This part joins a toy motor to its flywheel and drives the first gear. Datum: the top face of the flywheel's steel rings, on the spin axis.

- Motor above: knurled 2 mm shaft, its end at -3.6 mm; fixed nose down to +4.1 mm; end play 0.3 mm.
- Crown gear below, with teeth from -8.6 to -7.4 mm. It needs a 10-tooth pinion, module 0.5, 20°, shift +0.25.
- The flywheel's carrier comes from below and turns 36° home. Its plate lies from 0 to +1.2 mm, with a 6.98 mm bore and three openings, 32° wide, out to a radius of 5.8 mm. Three ramps stand 0.34 mm under the plate. Three jaws reach to -4.8 mm; their bore is 6.96 mm at -0.3 mm and narrows downward by 3° a side.
- A guard is then screwed to the carrier from below, to keep it from turning back. Its three fingers, at radii of 4.8 to 6.1 mm, reach up to -0.5 mm; each stands 10° from the jaw on one side and 29° from the jaw on the other, and only the wider gap is free for a lug.
- No play may remain.
- 3.5 mN m, a tilting moment of 14 N mm, 9,700 rpm; a brake adds up to 8.5 N downward at a radius of 21 mm.
- 50,000 a year.

Pinion and flywheel seat in one moulding share one axis, and acetal suits the gear teeth. The bore is 1.96 mm and 6.6 mm deep, pressed on the knurl up to a shoulder at the shaft's end.

The pinion runs from -9.7 to -6 mm. It overlaps the crown's teeth by more than 1 mm at both ends, so end play doesn't matter.

Below -0.3 mm the 7 mm body tapers by 3°, like the jaws. Three lugs, 28° wide, pass the carrier's openings. Three ears rest on its plate. From lug to ear is 1.5 mm, while plate and ramp measure 1.54 mm; the twist therefore pushes the carrier up against the ears and its jaws tight on the cone. Each lug then stands between a jaw and a finger of the guard, with 0.5° on either side, so the carrier can't turn back.

Lugs and ears stand at different angles, so the mould reaches both from its two ends without slides.

CAD program (FreeCAD, mm):

```python
"""Motor hub. The motor's pinion on a cone, with three lugs under and three ears over the carrier. The motor's knurled shaft is pressed in up to a shoulder."""

import FreeCAD as App
import Part
from FreeCAD import Vector
from math import acos, cos, degrees, pi, radians, sin, tan

WALL = 1.3
SHUT_DRAFT = 3  # degrees a side, of the cone
GRIP = 0.04
SIDES = (-1, 1)
AXLE_Z = 18.6
MODULE, PRESSURE, SHIFT, BACKLASH = 0.5, 20, 0.25, 0.1
PINION = 10


def polar(r, angle, z=0):
    return Vector(r * cos(radians(angle)), r * sin(radians(angle)), z)


CASE_TOP = 30.8
BASE_Z, BASE_HEIGHT = AXLE_Z + CASE_TOP, 11.9
WASHER_T = 2.5
WASHER_Z = BASE_Z + 2.4
CARRIER_Z = WASHER_Z + 2 * WASHER_T
DISC_T = 1.2
HUB_D = 7
HUB_TAPER = SHUT_DRAFT
LUG_R = 5.6
LUG_T = 2.4
LUG_HALF = 14
EAR_T = 1.8
HUB_PINION = (-9.7, -6)
LUG_TOP = -0.3
BOX_Z = BASE_Z + BASE_HEIGHT
MOTOR_SHAFT_D = 2
MOTOR_SHAFT = 9.4
HUB_SEAT = BOX_Z + WALL - MOTOR_SHAFT - CARRIER_Z


def cylinder(d, start, end):
    return Part.makeCylinder(d / 2, end - start, Vector(0, 0, start))


def sector(r0, r1, a0, a1, start, end):
    inner, outer = ([polar(r, a, start) for a in (a0, (a0 + a1) / 2, a1)] for r in (r0, r1))
    wire = Part.Wire([
        Part.Arc(*inner).toShape(),
        Part.LineSegment(inner[2], outer[2]).toShape(),
        Part.Arc(*reversed(outer)).toShape(),
        Part.LineSegment(outer[0], inner[0]).toShape(),
    ])
    return Part.Face(wire).extrude(Vector(0, 0, end - start))


def lead_in(shape, d, level, into, size=0.3):
    """Chamfers the mouth of a hole that runs up (1) or down (-1) from that level."""
    radii = (d / 2 + size, d / 2)[::into]
    return shape.cut(Part.makeCone(*radii, size, Vector(0, 0, min(level, level + into * size))))


def teeth(count, shift, start, end):
    pitch_r, angle = MODULE * count / 2, radians(PRESSURE)
    base_r, root_r, tip_r = pitch_r * cos(angle), pitch_r - MODULE * (1.25 - shift), pitch_r + MODULE * min(1 + shift, 1.1)
    half = (MODULE * (pi / 2 + 2 * shift * tan(angle)) - BACKLASH / 2) / (2 * pitch_r) + tan(angle) - angle
    foot = max(base_r, root_r)
    flank = [(r, degrees(half - tan(acos(base_r / r)) + acos(base_r / r))) for r in (foot, (foot + tip_r) / 2, tip_r)]
    edges = []
    for k in range(count):
        up, down = ([polar(r, 360 * k / count + way * a, start) for r, a in flank] for way in SIDES)
        edges.append(Part.Arc(*up).toShape())
        edges.append(Part.LineSegment(up[2], down[2]).toShape())
        edges.append(Part.Arc(*reversed(down)).toShape())
        turns = 360 * k / count + flank[0][1], 360 * (k + 1) / count - flank[0][1]
        root = [polar(root_r, a, start) for a in turns if root_r < foot]
        edges += Part.makePolygon([down[0], *root, polar(foot, turns[1], start)]).Edges
    return Part.Face(Part.Wire(edges)).extrude(Vector(0, 0, end - start))


top = DISC_T + EAR_T
cone_height = LUG_TOP - HUB_PINION[1]
cone_r = HUB_D / 2 - cone_height * tan(radians(HUB_TAPER))

pinion = teeth(PINION, SHIFT, *HUB_PINION)
cone = Part.makeCone(cone_r, HUB_D / 2, cone_height, Vector(0, 0, HUB_PINION[1]))
parts = [cone, cylinder(HUB_D, LUG_TOP, top)]
for k in range(3):
    parts.append(sector(3, LUG_R, 120 * k - LUG_HALF, 120 * k + LUG_HALF, LUG_TOP - LUG_T, LUG_TOP))
    parts.append(sector(3, LUG_R + 0.5, 120 * k + 58, 120 * k + 92, DISC_T, top))
hub = pinion.multiFuse(parts).removeSplitter()

hub = hub.cut(cylinder(MOTOR_SHAFT_D - GRIP, HUB_SEAT, top))
hub = hub.cut(cylinder(MOTOR_SHAFT_D - 0.4, HUB_PINION[0], HUB_SEAT))
hub = lead_in(hub, MOTOR_SHAFT_D - GRIP, top, -1)

result = hub.removeSplitter()
Part.show(result)
```
